Cleaner has to climb from the bottom of a bottle to the pump on its neck. This tube carries it.

Heights are from the table and distances from the neck's axis.

- Top end: held in a socket 3.8 mm wide and 9 mm deep. The socket stands upright 2 mm behind the axis, and its closed end is 237 mm high.
- It is fed in through a mouth 22 mm wide, after the pump is assembled.
- The user tilts the bottle forward, so the lower end should lie near the front, where the inside wall is 44 mm ahead of the axis. Keep the end clear of wall and floor, and no higher than 25 mm.
- Flow: 0.94 mL in half a second, by suction only.
- A new pump should prime in a few pulls, so hold little air.
- Water-based cleaner, 5 to 40 °C.
- Quantity: 5 million a year.

Fed through a narrow mouth to a point well off the axis, the tube must flex and then spring forward. LDPE does that, and it is soft enough to press into the socket. The tube is extruded, given its curve and cut to 230 mm.

It is 4 mm outside, 0.2 mm over the socket, with a 0.6 mm wall. The 2.8 mm bore holds 6.2 mm² × 230 mm = 1.4 mL of air. At 1.9 mL/s the water moves at 0.3 m/s and loses about 0.3 kPa, little for a pump.

The first 98 mm are straight, through socket and neck. Two gentle bends follow, 8° at a radius of 400 mm and 35° at 100 mm, then 15 mm of straight tail. The end lies 38 mm ahead of the axis and about 18 mm above the table. That keeps it off the wall and floor, but some cleaner stays below it when the bottle is upright.

CAD program (FreeCAD, mm):

```python
"""Dip tube.

The origin is the centre of its top end, 237 mm above the table and 2 mm behind
the neck's axis. Z points up and -X forward.
"""

import math

import FreeCAD as App
import Part
from FreeCAD import Vector

TUBE_D, TUBE_WALL = 4, 0.6
TUBE_DROP, TUBE_BENDS, TUBE_TAIL = 98, [(400, 8), (100, 35)], 15


def tube_path():
    end = Vector(0, 0, -TUBE_DROP)
    edges = [Part.makeLine(Vector(0, 0, 0), end)]
    heading = 0  # from straight down, towards -X
    for radius, angle in TUBE_BENDS:
        start, heading = heading, heading + math.radians(angle)
        middle, last = [
            end
            + Vector(
                radius * (math.cos(a) - math.cos(start)),
                0,
                radius * (math.sin(start) - math.sin(a)),
            )
            for a in ((start + heading) / 2, heading)
        ]
        edges.append(Part.Arc(end, middle, last).toShape())
        end = last
    tail = Vector(-TUBE_TAIL * math.sin(heading), 0, -TUBE_TAIL * math.cos(heading))
    edges.append(Part.makeLine(end, end + tail))
    return Part.Wire(edges)


def sweep_circle(radius):
    return tube_path().makePipeShell([Part.Wire(Part.makeCircle(radius))], True, False)


result = sweep_circle(TUBE_D / 2).cut(sweep_circle(TUBE_D / 2 - TUBE_WALL))
Part.show(result)
```
